Four legs carry a drone, and each plugs into a socket under the frame. Please design that socket; we need 600 a year.

Datum: the middle of the socket's seat, z pointing down. The seat is a flat deck under a rail 40 mm wide, with M4 threads above it at x ±13, y ±19. The leg is a round tube, 25 mm outside, standing straight down from the seat. It has a 5.5 mm cross hole along x, 24 mm below the seat.

In a hard landing the ground pushes up with 300 N, 123 mm to the side of the socket, so it must stand 37 N m. In flight a hose pulls down on the leg with about 100 N. Legs get damaged and must be replaceable on site. Mud and water are normal.

The side load decides the shape: 37 N m has to pass from a tube into a flat seat. I mill the socket from 6061-T6 in one piece, a flange with a deep boss, and anodise it.

The boss is 38 mm high, so the tube is held over one and a half times its diameter. The bore is 25.2 mm and goes right through, so the leg butts against the deck and landing loads bypass the bolt. A small chamfer at the mouth helps the tube in. The walls are 2.9 mm across x, where the bolt passes, and 2.4 mm across y.

The flange is 38 × 50 × 4 mm, just inside the rail's width. In the hard landing two screws hold against 26 mm, about 710 N each, which M4 takes easily. The boss has 12 mm corners, which leave nearly 3 mm beside the screw heads.

One M5 bolt through the cross hole holds the leg, so a bent one is changed with hand tools.

CAD program (CadQuery, mm):

```python
"""Leg socket."""

import cadquery as cq

CLEAR = {2.5: 2.9, 3: 3.4, 4: 4.5, 5: 5.5, 6: 6.6, 8: 8.2, 10: 10.2}
RAIL_W = 40
NUT_PLATE = (36, 50)
NUT_PITCH = (26, 38)
LEG_D = 25
LEG_SOCKET_H, LEG_SOCKET_FLANGE, LEG_SOCKET_SIDE, LEG_BOLT = 38, 4, 31, 24

LEG_SEAT = LEG_D + 0.2

flange = (
    cq.Workplane("XY")
    .rect(RAIL_W - 2, NUT_PLATE[1])
    .extrude(LEG_SOCKET_FLANGE)
    .edges("|Z")
    .fillet(5)
    .faces(">Z")
    .workplane(origin=(0, 0, 0))
    .rarray(*NUT_PITCH, 2, 2)
    .hole(CLEAR[4])
)

sleeve = (
    cq.Workplane("XY")
    .rect(LEG_SOCKET_SIDE, LEG_SOCKET_SIDE - 1)
    .extrude(LEG_SOCKET_H)
    .edges("|Z")
    .fillet(12)
)

seat = (
    cq.Workplane("XZ")
    .polyline([
        (0, 0),
        (LEG_SEAT / 2, 0),
        (LEG_SEAT / 2, LEG_SOCKET_H - 0.6),
        (LEG_SEAT / 2 + 0.6, LEG_SOCKET_H),
        (0, LEG_SOCKET_H),
    ])
    .close()
    .revolve(360, (0, 0, 0), (0, 1, 0))
)

bolt = (
    cq.Workplane("YZ")
    .center(0, LEG_BOLT)
    .circle(CLEAR[5] / 2)
    .extrude(LEG_SOCKET_SIDE / 2, both=True)
)

result = flange.union(sleeve).cut(seat).cut(bolt)
```
